In the lid of a pancake press, one piece must frame the release button and carry the latch and its spring. Datum: the latch's pivot axis, y rearward, z up, in mm.

- Latch: hub 25.2 long, 5.2 across, on a 2 mm pin 32 long; it swings 16.5° forward.
- Spring: 5 across, 0.6 wire, axis z 7, from y 0.4 to 14.4; up to 11 N.
- Button: 22.5×8.5, R3 at z 12.2, narrowing upward with 0.6° of draft, centred at y 4.5, moving vertically. Its ears, 25 wide, must stop at z 13.5.
- Lid: opening 30×13, R4.75, centred at y 4.5. Its outer face slopes up rearward at 32° through y -5.4, z 13. Boss faces at z 9.5 take 2.9 mm screws at (±20, 8). The bay round the pin is 32.8 wide, front wall y -3.3.
- Hot plate below: z -3.5, 190 °C.

The latch passes on up to 20 N. Steam and batter reach it. 60,000 a year.

Only 0.7 mm separates this frame from a 190 °C plate, so it is PPS-GF40, injection-moulded.

Collar and frame are one piece, which lets button, spring and latch be put together on the bench and go into the lid as a unit. The collar follows the lid's slope and stands 2 mm above it. The button, drafted like its opening, runs in it with 0.3 mm of play all round, and a ledge under the collar stops its ears.

Two cheeks, about 2.4 mm thick, take the latch's pin. Their 2.1 mm seats are drilled after moulding in one jig, so that they line up. The pin can be loose, since the lid's bay shuts it in.

The rear wall has a 3.4 mm peg that keeps the spring in place. Two wings take the screws, outside the moving parts.

The part in CadQuery (millimetres):

```python
"""Button surround. The button's collar, on a frame that carries the latch and its spring."""

import math
import cadquery as cq

LID_PLAN = (145.5, -88, 84.5, 72, 64)
CREASE_Z = 76
SLOPE = 32
PIVOT_Y = -83
PIVOT_Z = 63
TONGUE_Y = (-2, 0.4)
HUB_R = 2.6
HUB_L = 25.2
PIN_SEAT = 2.1
BUTTON_Y = 4.5
BUTTON_L = 22.5
BUTTON_W = 8.5
BUTTON_R = 3
COLLAR_L = 29.5
COLLAR_W = 12.5
COLLAR_R = 4.5
COLLAR_H = 2
EAR_Z = (12.2, 13.5)
CHEEK_X = 15.4
WING_X = 24.5
SPRING_Z = 7
SPRING_D = 5
SPRING_WIRE = 0.6
SPRING_L = 14
WING_T, WING_SCREWS = 2.5, [(-20, 8), (20, 8)]


def tan(degrees):
    return math.tan(math.radians(degrees))


BEVEL = cq.Plane(
    origin=(0, LID_PLAN[1] - 0.4, CREASE_Z),
    xDir=(1, 0, 0),
    normal=(0, -math.sin(math.radians(SLOPE)), math.cos(math.radians(SLOPE))),
)  # the lid's outer slope, in the press's coordinates, where the pivot lies at PIVOT_Y, PIVOT_Z


def post(d, z0, z1, draft=1):
    """A round boss or core pin, d across at z1, that thickens toward its root at z0."""
    root = d / 2 + abs(z1 - z0) * tan(draft)
    return cq.Solid.makeCone(root, d / 2, abs(z1 - z0), cq.Vector(0, 0, z0), cq.Vector(0, 0, z1 - z0))


def rounded(length, width, radius):
    return cq.Sketch().rect(length, width).vertices().fillet(radius)


def button_plan(offset=0):
    return rounded(BUTTON_L + 2 * offset, BUTTON_W + 2 * offset, BUTTON_R + offset)


def collar_plan():
    return rounded(COLLAR_L, COLLAR_W, COLLAR_R)


def over_bevel(height):
    """A plane so high above the lid's bevel, in the latch's frame."""
    return cq.Plane(BEVEL.origin + cq.Vector(0, -PIVOT_Y, height - PIVOT_Z), BEVEL.xDir, BEVEL.zDir)


def surround_room():
    seat, inner = TONGUE_Y[1] + SPRING_L, HUB_L / 2 + 0.3
    back = BUTTON_Y + BUTTON_W / 2
    width = cq.Workplane("XY", origin=(0, 0, -5)).rect(2 * inner + 0.3, 60).extrude(25, taper=0.6)
    button = (
        cq.Workplane("XY", origin=(0, BUTTON_Y, SPRING_Z))
        .placeSketch(button_plan(0.35))
        .extrude(25, taper=0.6)
    )
    return (
        cq.Workplane("YZ")
        .polyline([
            (-5, -5),
            (seat + 0.1, -5),
            (seat, SPRING_Z),
            (seat + 0.05, SPRING_Z + WING_T + 1),
            (back + 0.2, SPRING_Z + WING_T + 1),
            (back + 0.15, EAR_Z[1]),
            (-5, EAR_Z[1]),
        ])
        .close()
        .extrude(WING_X, both=True)
        .intersect(width)
        .union(button)
    )


drilled = True

seat = TONGUE_Y[1] + SPRING_L

collar = (
    cq.Workplane("XY", origin=(0, BUTTON_Y, SPRING_Z + WING_T - 1))
    .placeSketch(collar_plan())
    .extrude(22, taper=0.6)
    .cut(cq.Workplane(over_bevel(COLLAR_H)).rect(100, 100).extrude(50))
    .faces(">Z")
    .edges()
    .fillet(1)
)

frame = cq.Workplane("XY", origin=(0, (seat + 2 - HUB_R) / 2, SPRING_Z)).placeSketch(
    rounded(2 * CHEEK_X, seat + 2 + HUB_R, 1)
)
wings = (
    cq.Workplane("XY", origin=(0, WING_SCREWS[0][1], SPRING_Z))
    .placeSketch(rounded(2 * WING_X, 7, 3))
    .extrude(WING_T, taper=1)
)
spring_post = post(SPRING_D - 2 * SPRING_WIRE - 0.4, -0.5, 3).moved(
    cq.Location(cq.Vector(0, seat, SPRING_Z), cq.Vector(1, 0, 0), 90)
)

body = (
    collar
    .union(frame.extrude(WING_T, taper=1, combine=False))
    .union(frame.extrude(-SPRING_Z - HUB_R - 0.2, taper=0.6, combine=False))
    .union(wings)
    .cut(surround_room())
    .union(cq.Workplane(obj=spring_post))
    .cut(
        cq.Workplane("XY", origin=(0, 0, SPRING_Z + WING_T))
        .pushPoints(WING_SCREWS)
        .circle(1.6)
        .extrude(-WING_T)
    )
)
if drilled:
    body = body.cut(cq.Workplane("YZ").circle(PIN_SEAT / 2).extrude(WING_X, both=True))

result = body
```
